Customers screw their fixtures, up to 200 × 200 mm and 8 kg with the work, to this moving surface of a glue-dispensing robot. It rests on two risers, each 11 wide and 120 long, 136 apart between centres, with M5 threads 50 before and behind their middle and a 5 mm dowel there that stands 4 proud. The fixture field is centred 23 mm behind the risers' middle; from that centre, fixtures use M4 screws on a 40 mm grid, the nearest 20 off centre each way, and 6 mm dowels 84 behind at -40, 0 and 40. It moves at up to 800 mm/s, glue gets wiped off it, and 150 are made a year.

Fixtures need a flat, light plate with threads wherever they may land. I take 240 × 240 mm, which leaves 20 mm round the largest fixture, and 6061-T6, faced on both sides to 9.5 mm and anodised for wiping.

The rear edge overhangs the risers by 83 mm. With the full 80 N spread along it the plate bends 80 × 83³ / (3 × 69,000 × 17,150) = 0.013 mm. The thickness also lets the M5 heads sink 5.5 mm, below the surface, with 4 mm left under them.

Thirty-six M4 threads go right through, as do the three reamed dowel holes, so glue and chips can be pushed out. The two holes for the risers' dowels are blind, 5 mm deep from below, and leave the top closed. Two M3 threads near the right edge are spare to the fixture pattern. It is faced on a vacuum plate, before it has any holes. Then it is clamped by its edges on a flat backing board to be drilled, reamed and tapped, as the through holes would let the vacuum go and the tools need room to run out below.

CAD program (FreeCAD, mm):

```python
"""Table."""

import FreeCAD as App
import Part
from FreeCAD import Vector

UP, DOWN = Vector(0, 0, 1), Vector(0, 0, -1)
CLEAR = {3: 3.4, 4: 4.5, 5: 5.5, 6: 6.6, 8: 9}
SINK = {3: 6.5, 4: 7.5, 5: 9.5, 6: 11, 8: 14.5}
DOWEL_FIT = 0.02  # a dowel's hole is so much under on the pressed side, over on the other
LEAD_IN = 0.5
SADDLE_W = 147
RISER_T = 11
TABLE = 240
TABLE_T = 9.5
TABLE_OFFSET = 23
TABLE_PITCH, TABLE_HOLES, TABLE_SCREW_Y, TABLE_DOWEL_Y, TABLE_SINK = 40, 6, 50, 84, 5.5
GAUGE_HOLES = (110, (70, 105))
RISER_X = (SADDLE_W - RISER_T) / 2


def grid(xs, ys, zs):
    """Every point that the given coordinates make."""
    xs, ys, zs = (v if isinstance(v, (list, tuple)) else [v] for v in (xs, ys, zs))
    return [Vector(x, y, z) for x in xs for y in ys for z in zs]


def both(v, mid=0):
    return (mid - v, mid + v)


def row(count, pitch, mid=0):
    return [mid + (i - (count - 1) / 2) * pitch for i in range(count)]


def drill(part, spots, way, d, depth):
    return part.cut([Part.makeCylinder(d / 2, depth, p, way) for p in spots])


def counterbore(part, spots, way, m, sink, depth):
    part = drill(part, spots, way, CLEAR[m], depth)
    return drill(part, spots, way, SINK[m], sink)


def seat(part, spots, way, d, depth, blind=False):
    """A reamed or bored hole with its lead-in; under a blind one, the drill goes 1 deeper."""
    part = drill(part, spots, way, d, depth)
    if blind:
        part = drill(part, spots, way, round(d - 0.2, 1), depth + 1)
    return part.cut([Part.makeCone(d / 2 + LEAD_IN, d / 2, LEAD_IN, p, way) for p in spots])


def make_table():
    table = Part.makeBox(TABLE, TABLE, TABLE_T, Vector(-TABLE / 2, -TABLE / 2, 0))
    table = table.makeFillet(2, [e for e in table.Edges if abs(e.BoundBox.ZLength - TABLE_T) < 0.01])
    table = drill(table, grid(row(TABLE_HOLES, TABLE_PITCH), row(TABLE_HOLES, TABLE_PITCH), TABLE_T), DOWN, 4, TABLE_T)
    table = drill(table, grid(*GAUGE_HOLES, TABLE_T), DOWN, 3, TABLE_T)
    table = seat(table, grid(row(3, TABLE_PITCH), TABLE_DOWEL_Y, TABLE_T), DOWN, 6 + DOWEL_FIT / 2, TABLE_T)  # 6 H7, for the fixture's dowels
    table = counterbore(table, grid(both(RISER_X), both(TABLE_SCREW_Y, -TABLE_OFFSET), TABLE_T), DOWN, 5, TABLE_SINK, TABLE_T)
    table = seat(table, grid(both(RISER_X), -TABLE_OFFSET, 0), UP, 5 + DOWEL_FIT, 5, True)
    return table


result = make_table()
Part.show(result)
```
